- Needed: 200,000 a year, one for each dock of a robot vacuum.
- It catches the carbon dust that a brushed 650 W suction motor blows out, before the air reaches circuit boards below.
- It lies on the floor of the motor's round housing. The wall there is 86.8 mm in diameter and widens upward.
- A ring of 44 mm outside diameter and 9 mm height stands in the middle and holds the motor's mount.
- The air leaves through twelve slots in the floor, between radii of 25 and 41 mm.
- The motor's sleeved lead, 4 mm thick, goes down through one slot at a radius of 33 mm.
- The motor's body stays at least 12 mm above the floor outside the ring.
- Warm air flows whenever the dock empties the robot.

Dust must not slip past the edges, so the filter is an open-cell foam ring slightly too large for its place. At 89 mm outside it is squeezed by about 1.1 mm all round. Its 42.6 mm hole grips the central ring by 0.7 mm a side. That holds it without glue, and it covers all twelve slots.

It is 8 mm thick, which keeps it below the top of the 9 mm ring and clear of the motor. A 5 mm hole at 33 mm radius passes the 4 mm lead with little gap.

The shape is flat with three round cuts, so one steel-rule die makes it from sheet.

CAD program (CadQuery, mm):

```python
"""Exhaust filter."""

import math
import cadquery as cq


def at(r, angle, centre=(0, 0)):
    return centre[0] + r * math.cos(math.radians(angle)), centre[1] + r * math.sin(math.radians(angle))


EXHAUST_FILTER, EXHAUST_LEAD = (89, 42.6, 8), at(33, 30)


def make_exhaust_filter():
    """Keeps the motor's carbon dust off the boards under it."""
    outer, inner, thickness = EXHAUST_FILTER
    return (
        cq.Workplane("XY")
        .circle(outer / 2)
        .circle(inner / 2)
        .pushPoints([EXHAUST_LEAD])
        .circle(5 / 2)
        .extrude(thickness)
    )


result = make_exhaust_filter()
```
